A robot's base turns slightly more than a full circle, so its end stop has to trail. Please design the loose ring that guides the stop's tooth round the base's neck, swinging 22° each way.

Heights are from the shoulder that the ring rests on.
- Neck: 234 mm across, 79 mm high; the shoulder round it reaches out to 128 mm radius
- Overhead: a turning reducer case at 81 mm, out to 124 mm radius; beyond that, screw heads at 78 mm, from 127 mm radius outward
- Outside: two upright ribs of the casting, which begin at 138 mm radius
- The steel tooth is welded to the ring's outside from −16 to 76 mm, its saddle cut to suit your diameter

In a crash, a dog pushes the tooth with 65 kN at 99 mm height. A buffer resists at 28 mm, both about 165 mm from the axis. The tooth widens outward there: its flanks, which meet the buffers, lean 21.5° from its centreline. The ring must not tilt and jam, and must turn freely afterwards. It runs dry, inside a closed drum. 200 a year.

The two crash forces nearly cancel along the tooth's path but act 71 mm apart in height: 65 kN × 0.071 m = 4.6 kNm that tries to tilt the ring. The leaning flank also leaves 65 kN × sin 21.5° = 24 kN that pulls the ring outward. The far side of the neck takes this, at 24 kN / (234 mm × 78 mm) = 1.3 MPa.

The ring uses almost all the height there is, 80 mm, so it can tilt only until its top meets the reducer case, 1 mm above. The play on the neck alone would allow 0.6 mm in 78 mm, or 0.44°. Shoulder and case touch the ring 128 + 124 = 252 mm apart and stop it sooner, at 1 mm in 252 mm, or 0.23°. Each then takes 4.6 kNm / 0.252 m = 18 kN, and the reducer must be rated for this thrust in a crash.

Play on the neck is 0.6 mm on the diameter. The ring turns freely, yet can lean only slightly.

The outside is 268 mm, which gives a wall of nearly 17 mm and 4 mm of clearance to the ribs. At 76 mm height the wall steps in to 124 mm radius. The outer part then passes 2 mm under the screw heads, while the inner lip rises to 1 mm below the reducer case and stops the ring from lifting.

S355 combines strength with easy welding for the tooth. The ring is turned from thick tube, since it is round throughout, and blackened after welding.

The model, in OpenSCAD:

```openscad
// Drag ring. Heights are from the foot of the robot's base; the shoulder that the ring rests on lies at 290.

$fn = 360;

A1_FACE = 365;  // output face of the A1 reducer
DRAG_NECK = 234;
DRAG_PLAY = 0.6;
DRAG_D = 268;
DRAG_FROM = 290;
DRAG_CHAMFER = 1;

bore_r = (DRAG_NECK + DRAG_PLAY) / 2;

// The corners [r, z] of the turned profile
DRAG_PROFILE = [
    [bore_r, DRAG_FROM + DRAG_CHAMFER],
    [bore_r + DRAG_CHAMFER, DRAG_FROM],
    [DRAG_D / 2, DRAG_FROM],
    [DRAG_D / 2, A1_FACE + 1],
    [124, A1_FACE + 1],
    [124, A1_FACE + 5],
    [bore_r, A1_FACE + 5]
];

rotate_extrude()
    polygon(DRAG_PROFILE);
```
